Holds a rover's steering servo across two frame rails.

- Datum: the servo's axis, which lies along the car, and its flange face.
- Servo: 3.5 kg, in front of the flange, with a 60 mm pilot and four M6 threads on a 70 mm circle. Its arm swings behind the flange. Two M10 studs with nuts on the arm, 72 mm from the axis, reach forward to the flange face and swing up to 43° to each side of upright.
- Rails: slotted, tops 70 mm below the axis, slots 185 mm to each side.
- Side walls stand 205 mm out. Stiffeners on them, 7 mm in front of the flange face, reach in to 181 mm from 7 mm above the rails upward.
- Also carried, behind: two M4 posts for an angle sensor, ±48 mm out and 6 mm below the axis; two M8 end stops, ±43.7 mm out and 26.5 mm above it.
- Peak torque 90 N m, which the tie rods answer with 1.2 kN sideways on the arm, 70 mm above the axis. The arm can hit a stop with 2 kN.
- Splashes from below; 20 a year.

The servo needs an upright face, the rails offer a level one. A single bend joins the two, so I cut the bracket from 5 mm S355 by laser and bend it once, with an 8 mm inner radius. Steel suits the end stops, which may pass 2 kN into the sheet through one M8 bolt.

The foot points forward, under the servo, and has four M6 holes over the rail slots. The rails lie 70 mm below the axis, so they take the peak torque and the tie rods' side force as 90 + 1200 × 0.07 = 174 N m. At 370 mm spacing this becomes 174 / 0.37 = 470 N up on one side and down on the other. Each screw is pulled with 235 N and loaded sideways with 300 N; an M6 clamps with several kilonewtons and holds both.

The upright web is 352 mm wide at the bottom, which leaves 5 mm beside each stiffener, and narrows toward the servo. The foot's wings begin 13 mm in front of the flange face, past the stiffeners, and spread to 404 mm to rest on the rails.

The pilot hole is 60.3 mm. The M6 holes are drilled after bending, and the servo's seat stays free of paint.

The model, in build123d:

```python
"""Servo bracket. An angle beam across the lower rails, drawn in its place in the car: x runs forward from the car's middle, z up from the ground. The servo's flange face is x = 413, its axis y = 0, z = 210."""

import math
from build123d import *

BELLY_Z = 100
SPINE_W = 410
RAIL = 40  # 40 series profile, slot 8
SPINE_Y = (SPINE_W - RAIL) / 2
SHELF_Z = BELLY_Z + RAIL  # top of the lower rails
CLEAR = {3: 3.4, 4: 4.5, 5: 5.5, 6: 6.6, 8: 9, 10: 11}  # clearance holes, ISO 273
PILOT_D = 60
MOTOR_PCD = 70
SERVO_X, SERVO_Z = 413, 210  # flange face and axis
SERVO_BRACKET_T, SERVO_FOOT, SERVO_BEND = 5, 70, 8
SERVO_WEB = (176, 56, 28)  # half widths at foot, shoulder and top
SERVO_SCREW_X = (437, 470)
DROP_HUB = 17
DROP_RANGE = 26.2  # the controller's limit: inner wheel 30, outer 22 degrees
STOP_D = 18
STOP_AT = 44
STOP_ANGLE = DROP_RANGE + 2
ENCODER_POSTS = [(-48, -6), (48, -6)]
ADD, CUT = Mode.ADD, Mode.SUBTRACT
FOOT_ON = (Align.CENTER, Align.CENTER, Align.MIN)
ALONG_X = Plane.YZ


def sin(a):
    return math.sin(math.radians(a))


def cos(a):
    return math.cos(math.radians(a))


def ring_of(pcd, count, start=0):
    return [(pcd / 2 * cos(start + 360 * k / count), pcd / 2 * sin(start + 360 * k / count)) for k in range(count)]


def rods(d, z0, z1, at=((0, 0),), plane=Plane.XY, mode=ADD):
    """Cylinders from z0 to z1 along the plane's normal."""
    with Locations(*[plane.location * Pos(a, b, min(z0, z1)) for a, b in at]):
        Cylinder(d / 2, abs(z1 - z0), align=FOOT_ON, mode=mode)


def holes(d, z0, z1, at=((0, 0),), plane=Plane.XY):
    rods(d, z0, z1, at, plane, CUT)


def outline(points, plane=Plane.XY):
    """A sketch through (a, b) or (a, b, corner radius)."""
    with BuildSketch(plane) as sketch:
        with BuildLine():
            Polyline(*[p[:2] for p in points], close=True)
        make_face()
        for a, b, r in (p for p in points if len(p) == 3):
            fillet(sketch.vertices().sort_by_distance((a, b, 0))[0], r)
    return sketch.sketch


def prism(points, z0, z1, plane=Plane.XY, mode=ADD):
    extrude(outline(points, plane.offset(z0)), amount=z1 - z0, dir=plane.z_dir, mode=mode)


def rounded(x0, x1, y0, y1, r):
    return [(x0, y0, r), (x1, y0, r), (x1, y1, r), (x0, y1, r)]


def both(*values):
    return [s * v for v in values for s in (1, -1)]


MOTOR_SCREWS = ring_of(MOTOR_PCD, 4, 45)
SERVO_SCREWS = [(x, y) for x in SERVO_SCREW_X for y in both(SPINE_Y)]
SERVO_FOOT_W = SPINE_W / 2 - 3
SERVO_WEB_TOP = SERVO_Z + 50
SERVO_WEB_SIDE = [(SERVO_WEB[0], SHELF_Z + 28, 6), (SERVO_WEB[1], SERVO_Z + 36, 20), (SERVO_WEB[2], SERVO_WEB_TOP, 20)]
SERVO_WEB_OUTLINE = [(-SERVO_WEB[0], SHELF_Z), (SERVO_WEB[0], SHELF_Z), *SERVO_WEB_SIDE, *[(-y, z, r) for y, z, r in SERVO_WEB_SIDE[::-1]]]
STOP_FLANK = DROP_HUB + STOP_D / 2
STEERING_STOPS = [(y, STOP_AT * cos(STOP_ANGLE) - STOP_FLANK * sin(STOP_ANGLE)) for y in both(STOP_AT * sin(STOP_ANGLE) + STOP_FLANK * cos(STOP_ANGLE))]
SERVO_WEB_HOLES = [(d, [(a, SERVO_Z + b) for a, b in at]) for d, at in ((PILOT_D + 0.3, [(0, 0)]), (CLEAR[6], MOTOR_SCREWS), (CLEAR[4], ENCODER_POSTS), (CLEAR[8], STEERING_STOPS))]
SERVO_FOOT_X = SERVO_X + SERVO_BEND + 5  # the foot's wings begin here

t, r, x, z = SERVO_BRACKET_T, SERVO_BEND, SERVO_X, SHELF_Z
with BuildPart() as bracket:
    prism([(x - t, z, r + t), (x + SERVO_FOOT, z), (x + SERVO_FOOT, z + t), (x, z + t, r), (x, SERVO_WEB_TOP), (x - t, SERVO_WEB_TOP)], -SERVO_WEB[0], SERVO_WEB[0], Plane.XZ)
    prism(SERVO_WEB_OUTLINE, x - t, x + SERVO_FOOT, ALONG_X, Mode.INTERSECT)
    prism(rounded(SERVO_FOOT_X, x + SERVO_FOOT, -SERVO_FOOT_W, SERVO_FOOT_W, 5), z, z + t)
    holes(CLEAR[6], z, z + t, SERVO_SCREWS)
    for d, at in SERVO_WEB_HOLES:
        holes(d, x - t, x, at, ALONG_X)

result = bracket.part
```
